Each of two lift chains pulls up one side of a fork carriage. Your part joins the chain's end to the carriage.

Coordinates: x from the carriage's middle, y forward from the front face of its back plate. The chain ends in an M16 stud at x = 151, y = 70, with a nut 24 across flats above and below your part for setting the length. Steel to fix to: the back plate at y = 0, and the roller plate, whose inner face lies at x = 198 and runs past the whole area. A fork bar closes the other side at x = 135, up to y = 57.

The full load and the carriage give 7.6 kN straight up per chain. The other side of the carriage is a mirror image. 300 a year.

The pull stands in a corner between two plates, so the simplest bridge is a flat shelf welded to both. It is laser-cut from 20 mm S355: 63 wide, filling the space from the fork bar to the roller plate, and 98 long, which leaves 28 ahead of the stud.

Two welded edges share the moment. Even if the back plate's edge carried it alone, the stress would be 7.6 kN x 70 / 4,200 mm³ = 127 MPa, well under the yield point.

The stud's hole is 17.5. It lies 16 from the inner edge, so the nut, 13.9 to its corners, bears fully. The free front corner is rounded to 15. The plate has no top or bottom of its own, so turned over it serves the other side.

CAD program (CadQuery, mm):

```python
"""Chain hitch. Here y runs the other way, toward the back plate, whose front face lies at y = 825."""

import cadquery as cq

LEG_X = 200
CHAIN_X = 151
SHEAVE_Y = 705
CHAIN_R = 50
ANCHOR_T = 20
FORK_FACE = 850
FORK_W = 160
FORK_BAR_T = 15
BACK_T = 25
ROLLER_PLATE_X, ROLLER_PLATE_T = 218, 20
CLEAR = {3: 3.4, 4: 4.5, 5: 5.5, 6: 6.6, 8: 9, 10: 11, 12: 13.5, 16: 17.5}
SIDES = (-1, 1)

BACK_Y = FORK_FACE - BACK_T
FORK_BARS = [side * LEG_X + edge * (FORK_W - FORK_BAR_T) / 2 for side in SIDES for edge in SIDES]

a, b = FORK_BARS[2] + FORK_BAR_T / 2, ROLLER_PLATE_X - ROLLER_PLATE_T
front = SHEAVE_Y + CHAIN_R - 28

result = (
    cq.Workplane("XY", origin=(a, front, 0))
    .box(b - a, BACK_Y - front, ANCHOR_T, centered=False)
    .edges("|Z and <X and <Y")
    .fillet(15)
    .faces(">Z")
    .workplane(origin=(CHAIN_X, SHEAVE_Y + CHAIN_R, 0))
    .hole(CLEAR[16])
)
```
